- Holds the spindle and the driving pinion of an air grinder at 90°. Origin: where their axes cross; z up the spindle, x back along the pinion.
- Spindle: bearing 10 × 26 × 8 from z = −22 to −14, held from below by a nut with an M28 × 1 left-hand thread, 5.5 mm long. Upper bearing 6 × 15 × 5 from 10.5 to 15.5; its outer ring must be free to slide.
- Gear 22.4 mm across, above the lower bearing.
- Pinion 18.6 mm across; its 10 × 22 × 6 bearing lies from x = 14.5 to 20.5, with a 21.98 mm collar behind it.
- A coupling nut, M28 × 1 right-hand, takes the head from x = 19 to 25. The next part begins at x = 26.5.
- Grease is put in through an M5 × 6 screw with a 5 × 1.5 O-ring.
- The bearings bring 145 N (lower) and 85 N (upper) sideways.
- Nothing above z = 25. Grit outside.
- 5,000 a year.

At this volume a steel die pays, so the head is die-cast in A380, then bored and threaded on both axes and painted.

The spindle's bore opens only downwards. The top is closed at z = 19.5, so grit has no way in there. The lower bearing seats against a shoulder at −14. The upper seat is 0.25 mm longer than its bearing, which leaves the outer ring free.

The body is 33 mm across at the bottom, leaving 2.35 mm of wall at the nut thread's relief, and 28 mm near the top. A 24 mm chamber clears the gear, and a 19.5 mm bore clears the pinion.

The neck is 29.5 mm across and blends into the body with a 1.5 mm radius. It carries 5.3 mm of M28 thread and ends at x = 25.8, 0.7 mm short of the next part. The collar can therefore clamp the pinion's bearing.

The grease screw has a flat seat on the side, with a groove for its O-ring.

The model, in CadQuery:

```python
"""Angle head.

Heights along the spindle are counted from 62 mm below the point where the axes cross.
The outlines are then moved down, so that the solid's origin is that point.
"""

import cadquery as cq

# bearings: bore, outside, width
SMALL = (6, 15, 5)  # 696
PINION_BEARING = (10, 22, 6)  # 6900
MAIN = (10, 26, 8)  # 6000
FLOAT = 0.25  # room beside a bearing that is free to slide
GLAND = 1.2
AXIS_Z = 62  # height of the pinion's axis
HEAD_D, HEAD_TOP_D = 33, 28
HEAD_BOTTOM, HEAD_WAIST, HEAD_SHOULDER, HEAD_TOP = 34.5, 58, 78, 81.5
NECK_D, NECK_X, NECK_BLEND = 29.5, 18.5, 1.5
HEAD_THREAD = 28  # M28x1: right-hand on the neck, left-hand at the bottom for the spindle's nut
RELIEF = 2  # width of a thread's relief
NECK_THREAD_L = 5.3
NECK_END = NECK_X + RELIEF + NECK_THREAD_L
SPINDLE_NUT_L = 5.5
MAIN_Z = HEAD_BOTTOM + SPINDLE_NUT_L
GEAR_Z = MAIN_Z + MAIN[2]
UPPER_Z = 72.5  # underside of the upper spindle bearing
UPPER_END = UPPER_Z + SMALL[2] + FLOAT
PINION_X = 14.5  # shoulder for the pinion's bearing
GEAR_ROOM, UPPER_ROOM, PINION_ROOM = 24, 21, 19.5
GREASE_D = 5
GREASE_Y = 14.5
GREASE_SEAT_D, GREASE_RING_D = 10.5, 8.6

# Turned outlines, as points (d, z)
HEAD_BORE = [
    (0, HEAD_BOTTOM),
    (HEAD_THREAD, HEAD_BOTTOM),
    (HEAD_THREAD, MAIN_Z - 1.2),
    (HEAD_THREAD + 0.3, MAIN_Z - 1.2),
    (HEAD_THREAD + 0.3, MAIN_Z - 1.2 + RELIEF),
    (MAIN[1], MAIN_Z - 1.2 + RELIEF),
    (MAIN[1], GEAR_Z),
    (GEAR_ROOM, GEAR_Z),
    (GEAR_ROOM, GEAR_Z + 8),
    (UPPER_ROOM, GEAR_Z + 11),
    (UPPER_ROOM, UPPER_Z),
    (SMALL[1] + 1, UPPER_Z),
    (SMALL[1], UPPER_Z + 0.5),
    (SMALL[1], UPPER_END),
    (SMALL[1] - 3, UPPER_END),
    (SMALL[1] - 3, UPPER_END + 0.5),
    (0, UPPER_END + 0.5),
]
NECK = [
    (0, NECK_X - 0.2),
    (NECK_D, NECK_X - 0.2),
    (NECK_D, NECK_X),
    (HEAD_THREAD - 1.5, NECK_X),
    (HEAD_THREAD - 1.5, NECK_X + RELIEF),
    (HEAD_THREAD, NECK_X + RELIEF),
    (HEAD_THREAD, NECK_END - 0.6),
    (HEAD_THREAD - 1.2, NECK_END),
    (0, NECK_END),
]
NECK_BORE = [
    (0, 4),
    (PINION_ROOM, 4),
    (PINION_ROOM, PINION_X),
    (PINION_BEARING[1], PINION_X),
    (PINION_BEARING[1], NECK_END - 0.3),
    (PINION_BEARING[1] + 0.6, NECK_END),
    (0, NECK_END),
]


def along_x(body):
    """A body about Z, laid along the pinion's axis."""
    return body.rotate((0, 0, 0), (0, 1, 0), 90)


def turned(outline):
    points = [(d / 2, z) for d, z in outline]
    return cq.Workplane("XZ").polyline(points).close().revolve(360, (0, 0, 0), (0, 1, 0))


def make_head_form():
    """The head's outside, as cast."""
    form = (
        cq.Workplane("XZ")
        .moveTo(0, HEAD_BOTTOM)
        .lineTo(HEAD_D / 2 - 1.5, HEAD_BOTTOM)
        .radiusArc((HEAD_D / 2, HEAD_BOTTOM + 1.5), -1.5)
        .lineTo(HEAD_D / 2, HEAD_WAIST)
        .radiusArc((HEAD_TOP_D / 2, HEAD_SHOULDER - 1.2), -85)
        .radiusArc((HEAD_TOP_D / 2 - 1.5, HEAD_SHOULDER + 1), -3)
        .radiusArc((0, HEAD_TOP), -33)
        .close()
        .revolve(360, (0, 0, 0), (0, 1, 0))
        .translate((0, 0, -AXIS_Z))
    )
    neck = along_x(cq.Workplane("XY").circle(NECK_D / 2).extrude(NECK_X + RELIEF))
    # the blend runs along the curve where neck and head meet
    return form.union(neck).edges("%BSPLINE").fillet(NECK_BLEND)


head = (
    make_head_form()
    .cut(cq.Workplane("YZ").workplane(offset=NECK_X).circle(NECK_D).extrude(HEAD_D))
    .union(along_x(turned(NECK)))
    .cut(turned(HEAD_BORE).translate((0, 0, -AXIS_Z)))
    .cut(along_x(turned(NECK_BORE)))
)

# grease port
port = cq.Workplane("XZ").workplane(offset=GREASE_Y)
head = (
    head.cut(port.circle(GREASE_SEAT_D / 2).extrude(HEAD_D))
    .cut(port.circle(GREASE_RING_D / 2).extrude(-GLAND))
    .cut(port.circle(GREASE_D / 2).extrude(-GREASE_Y))
)

result = head
```
